- Closes the hole in a machine's floor through which the lift belt is changed, and keeps fingers off the running belt.
- The floor is a 40 mm steel plate. Seen from above, with the ball screw's axis as datum, the hole is the tangent outline round three circles: radius 69 at (0, 0), 36 at (84, -67.4) and 40 at (204.5, -62.5).
- The lowest rotating part is 35 mm above the floor's underside.
- Nothing may stand out below the floor, since the machine is set down on it. The underside may be recessed to suit.
- It carries no load but a knock or a dropped tool. Dry indoor air.
- It comes off from below at every belt change.
- 12 a year.

A flat plate does this job. I cut it by laser from 4 mm 5052 sheet: there is no tool to pay for at a dozen a year, and it is light to hold overhead while the screws go in.

The outline follows the hole, 13 mm larger all round. That lap gives room for a row of M4 screws along its middle, 6.5 mm outside the hole. Six are enough: three round the big end, one on the bulge between and two at the small end.

Their heads are countersunk from below, and the plate lies in a recess of its own thickness, so the floor stays flat. Its upper face is then 31 mm under the nearest rotating part.

CAD program (CadQuery, mm):

```python
"""Belt guard. It lies face down, as fitted: its underside is at z = 0, and the ball screw's axis at x = 0, y = 240."""

import math
import cadquery as cq


def polar(radius, angle, x=0, y=0):
    return x + radius * math.cos(math.radians(angle)), y + radius * math.sin(math.radians(angle))


class Belt:
    def __init__(self, pitch, driven, driver, teeth, idler, along):
        self.pitch = pitch
        self.driven = driven
        self.driver = driver
        self.teeth = teeth
        self.idler = idler
        self.along = along


M4 = 4
M4_CLEAR = 4.5
SUNK_HEAD = 2.24  # ISO 10642: head diameter over thread diameter
LIFT_BELT = Belt(pitch=8, driven=48, driver=24, teeth=92, idler=60, along=100)
TAKE_UP = 2
IDLER_THROW = 4
BELT_BACK = 0.24


def pitch_radius(belt, teeth):
    return teeth * belt.pitch / (2 * math.pi)


def belt_span(belt):
    """The distance between the pulleys' axes."""
    large, small, length = pitch_radius(belt, belt.driven), pitch_radius(belt, belt.driver), (belt.teeth - TAKE_UP) * belt.pitch
    span = length / 3
    for _ in range(8):
        lean = math.asin((large - small) / span)
        span = (length - math.pi * (large + small) - 2 * lean * (large - small)) / (2 * math.cos(lean))
    return span


SCREW_Y = 240
LIFT_BELT_ANGLE = -17
LIFT_MOTOR = polar(belt_span(LIFT_BELT), LIFT_BELT_ANGLE, 0, SCREW_Y)
GUARD_OVER = 13  # the belt's guard laps over its opening in the bottom plate
LID_T = 4


def wraps(circles):
    """Counter-clockwise round circles (x, y, radius): each with the next, the normal where the outline reaches it, and the angle turned on it."""
    pairs = list(zip(circles, circles[1:] + circles[:1]))
    normals = [math.degrees(math.atan2(b[1] - a[1], b[0] - a[0]) - math.acos((a[2] - b[2]) / math.dist(a[:2], b[:2]))) for a, b in pairs]
    return [(a, b, before, (after - before) % math.copysign(360, a[2])) for (a, b), before, after in zip(pairs, normals[-1:] + normals, normals)]


def hull(*circles):
    """The outline of tangents and arcs round circles."""
    course = wraps(circles)
    first, _, start, _ = course[0]
    outline = cq.Workplane("XY").moveTo(*polar(first[2], start, *first[:2]))
    for a, b, start, turn in course:
        outline = (
            outline
            .threePointArc(polar(a[2], start + turn / 2, *a[:2]), polar(a[2], start + turn, *a[:2]))
            .lineTo(*polar(b[2], start + turn, *b[:2]))
        )
    return outline.close()


def belt_course(wheels):
    """The arcs and straights of a pitch line: length, wheel, normal at the start, angle turned."""
    return [part for a, b, start, turn in wraps(wheels)
            for part in ((a[2] * math.radians(turn), a, start, turn), (math.dist(*[polar(c[2], start + turn, *c[:2]) for c in (a, b)]), a, start + turn, 0))]


def belt_wheels(belt):
    """Driven pulley, idler and motor pulley, at the pitch line; the idler stands where it takes up the belt's length."""
    near, far = 0, belt.idler
    for _ in range(30):
        aside = (near + far) / 2
        wheels = [(0, 0, pitch_radius(belt, belt.driven)), (belt.along, -aside, -belt.idler / 2 - BELT_BACK * belt.pitch), (belt_span(belt), 0, pitch_radius(belt, belt.driver))]
        near, far = (aside, far) if sum(part[0] for part in belt_course(wheels)) > belt.teeth * belt.pitch else (near, aside)
    return wheels


def idler_at(belt, angle, origin):
    """The idler's axis, for a belt that leaves the driven pulley at that angle."""
    x, y, _ = belt_wheels(belt)[1]
    return polar(math.hypot(x, y), math.degrees(math.atan2(y, x)) + angle, *origin)


LIFT_IDLER = LIFT_BELT, LIFT_BELT_ANGLE, (0, SCREW_Y)
HOUSING_ROOM = [(0, SCREW_Y, 69), (*idler_at(*LIFT_IDLER), LIFT_BELT.idler / 2 + IDLER_THROW + 2), (*LIFT_MOTOR, 40)]
GUARD_SCREWS = [polar(r + GUARD_OVER / 2, a, x, y) for (x, y, r), angles in zip(HOUSING_ROOM, ((70, 140, 210), (260,), (310, 50))) for a in angles]


def housing_room(grow=0):
    return hull(*[(x, y, r + grow) for x, y, r in HOUSING_ROOM])


# The screws' heads sink into the underside; seen from below, y runs the other way
result = (
    housing_room(GUARD_OVER)
    .extrude(LID_T)
    .faces("<Z")
    .workplane(origin=(0, 0, 0))
    .pushPoints([(x, -y) for x, y in GUARD_SCREWS])
    .cskHole(M4_CLEAR, SUNK_HEAD * M4, 90)
)
```
